A drone's motor controller has its power transistors on its underside, and the aluminium deck below is the only heat sink. Something must bridge the gap, once for each of the two rows.

- The board floats on soft mounts, 3.5 mm above the deck. The bridge must not stiffen it much.
- A row of transistors is about 23 mm long, and each is 3.3 mm wide.
- At each end of the row stands a nut, 6.3 mm across and 1.5 mm high. The two are 30.5 mm apart.
- A row gives off 3.2 W lastingly, and 20 W for seconds.
- The transistors carry up to 25 V, and the deck is metal, so no current may pass between them.
- Aim for less than 25 K across the bridge at the lasting load.

Soft, insulating and heat-conducting together point to silicone filled with ceramic, at 3 W/mK. Such sheet comes in set thicknesses, and a simple die cuts the outline.

The pad is 3.5 mm thick, the full height from deck to board, so the transistors sink into it and touch without a clamp. It measures 26 x 8 mm, which covers the whole row and spreads the heat past the 3.3 mm parts. If the heat spreads over the whole pad, the drop at 3.2 W is 3.2 x 0.0035/(3 x 0.026 x 0.008) = 18 K. At 20 W it would settle above 110 K, so that load really must last only seconds.

The 18 K is the best case, because the heat enters only at the transistors, over 23 x 3.3 mm. With no spreading at all, the drop at 3.2 W would be 3.2 x 0.0035/(3 x 0.023 x 0.0033) = 49 K. The true drop lies between, so at 3 W/mK the pad may miss the 25 K aim. Before it is ordered, the sheet must change to a soft grade of 6 W/mK, which holds even the worst case to 24.6 K.

At 26 mm long the ends would overlap the nuts by 0.9 mm. Each end therefore has a shallow notch of 6.5 mm diameter, which clears the 6.3 mm nut. The notches also place the pad, so the assembler needs no marks.

The model, in build123d:

```python
"""Gap pad. Carries the heat of a row of half bridges down into the deck. The MOSFETs sink into it, and its notches lie round two press nuts."""

from build123d import *

BUTTON_H = 1.65
PRESS_NUT_D = 6.3
PRESS_NUT_H = 1.5
PLATE_T = 2
ARM_T = 6
HUB_Z = BUTTON_H
ARM_Z = HUB_Z + PLATE_T
ARM_TOP = ARM_Z + ARM_T
DECK_Z = ARM_TOP + PLATE_T
STACK = 30.5  # 30.5 mm board pattern
GROMMET_SHORT = 2
STACK_Z = DECK_Z + PRESS_NUT_H
ESC_Z = STACK_Z + GROMMET_SHORT
GAP_PAD_L, GAP_PAD_W, GAP_PAD_R, GAP_PAD_T, GAP_PAD_NOTCH = 26, 8, 0.5, ESC_Z - DECK_Z, PRESS_NUT_D + 0.2

with BuildPart() as pad:
    with BuildSketch():
        RectangleRounded(GAP_PAD_L, GAP_PAD_W, GAP_PAD_R)
        with GridLocations(STACK, 0, 2, 1):
            Circle(GAP_PAD_NOTCH / 2, mode=Mode.SUBTRACT)
    extrude(amount=GAP_PAD_T)

result = pad.part
```
